Where a flat lead leaves a servo's case, it must be sealed against dust, gripped and kept from kinking at the edge. The lead is four wires of 1.4 mm side by side; the case's end wall is 1.45 mm thick and has a notch 6.9 mm wide and 2.75 mm high, open at the bottom until a flat cover closes it, with the lead's axis 1.4 mm above that cover. Behind the wall a circuit board begins after 1.0 mm. Grease may reach the inside, and a year's production needs 5,000.

Grease rules out rubbers that swell in oil, so I mould it in NBR.

The neck fills the wall's 1.45 mm and is 0.25 mm larger than the notch both ways, 7.15 x 3.0 mm. Closing the cover squeezes it, which seals the notch and presses the rubber onto the wires.

An inner flange 8.6 mm wide holds it against a pull on the lead. It is 0.9 mm thick, to fit in front of the board. Outside, a sleeve 7.4 x 3.0 mm and 5 mm long spreads the bend; being wider than the notch, it also stops the grommet from slipping inward.

The passage is one flat slot of 5.6 x 1.4 mm, formed by a single slide, with the mould parted on the lead's middle plane.

CAD program (CadQuery, mm):

```python
"""Grommet. The lead leaves toward -X; the origin is on the lead's axis, in the case's end face."""

import cadquery as cq

CASE_L = 40.5
COVER_Z = 2
BAY_X = -18.8
WIRES, WIRE_D, WIRE_Z = 4, 1.4, 3.4  # 22 AWG
SLEEVE_L, SLEEVE_W, SLEEVE_H, SLEEVE_R, SLEEVE_EDGE_R = 5, 7.4, 3, 0.6, 0.3
NOTCH_W, NOTCH_H, FLANGE_W, FLANGE_T = 6.9, 2.75, 8.6, 0.9
SQUEEZE = 0.25  # the grommet's neck is 16 % of its rubber larger than the notch, so that it seals and grips the lead

wall, floor = CASE_L / 2 + BAY_X, COVER_Z - WIRE_Z
sleeve = (
    cq.Workplane("YZ", origin=(0, 0, floor + SLEEVE_H / 2))
    .rect(SLEEVE_W, SLEEVE_H)
    .extrude(-SLEEVE_L)
    .edges("|X")
    .fillet(SLEEVE_R)
    .faces("<X")
    .edges()
    .fillet(SLEEVE_EDGE_R)
)
# Neck and inner flange
neck = cq.Workplane("XY", origin=(0, 0, floor)).box(
    wall, NOTCH_W + SQUEEZE, NOTCH_H + SQUEEZE, centered=(False, True, False)
)
flange = cq.Workplane("XY", origin=(wall, 0, floor)).box(
    FLANGE_T, FLANGE_W, SLEEVE_H, centered=(False, True, False)
)
lead = cq.Workplane("YZ").slot2D(WIRES * WIRE_D, WIRE_D).extrude(SLEEVE_L, both=True)

result = sleeve.union(neck).union(flange).cut(lead)
```
